A 380 g battery, 160 × 50 mm underneath, is strapped on a quadcopter's deck and must not slide when the aircraft bumps a wall, which pushes it with about 20 N. This part is the gripping layer, stuck on a 3 mm foam cushion of the same plan. From the battery's centre, nose toward -y, four arm screws with 5.7 mm heads stand at (±16.2, 24.4) and (±16.2, -46.4) mm, and a driver must reach them with the layer in place. An opening in the deck for a cable begins at y = -60 and must stay free. The deck is 49 mm wide at its waist. Mass is tight; 200 are made a year.

Grip comes from friction, so the layer is rubber: at a coefficient of about 0.6, some 35 N of strap pull holds the 20 N push. A sheet 1 mm thick is enough, since the foam below does the cushioning. At 200 a year I cut it from self-adhesive sheet by laser, without a die.

It is 40 × 120 mm, narrower than the deck's waist, and its front edge stops at y = -60, where the cable opening begins.

Four notches, 14 mm long, open to the sides round the arm screws. They reach in to x = 12 mm, 1.4 mm past the screw heads, so a driver goes straight down and the deck comes off without peeling the pad.

A 14 × 106 mm window takes out the middle to save weight. It leaves 5 mm of rubber beside each notch, which keeps the frame in one piece while it is being stuck down.

CAD program (CadQuery, mm):

```python
"""Battery pad."""

import math
import cadquery as cq

MOTOR_X, MOTOR_Y, ARM_ANGLE = 118, 99, 32
ROOT_SCREW_S = -120
ROTORS = [("front right", -1, -1, 1, 43), ("rear left", 1, 1, 1, 43), ("front left", 1, -1, -1, -154), ("rear right", -1, 1, -1, 167)]
PAD_T = 1
PAD_W = 40
PAD_L = 120
PAD_NOTCH = 12
PAD_WINDOW = (14, 106)
BATTERY_Y = 11


def polar(radius, angle):
    return radius * math.cos(math.radians(angle)), radius * math.sin(math.radians(angle))


root_x, root_y = polar(ROOT_SCREW_S, ARM_ANGLE)
ROOTS = [(side * (MOTOR_X + root_x), end * (MOTOR_Y + root_y)) for _, side, end, _, _ in ROTORS]
thickness = PAD_T

pad = cq.Workplane("XY").rect(PAD_W, PAD_L).extrude(thickness).edges("|Z").fillet(4)
window = cq.Workplane("XY").rect(*PAD_WINDOW).extrude(thickness).edges("|Z").fillet(4)
notches = (
    cq.Workplane("XY")
    .pushPoints([(x + math.copysign(PAD_NOTCH / 2, x), y - BATTERY_Y) for x, y in ROOTS])
    .rect(1.7 * PAD_NOTCH, PAD_NOTCH + 2)
    .extrude(thickness)
    .edges("|Z")
    .fillet(3)
)

result = pad.cut(window).cut(notches)
```
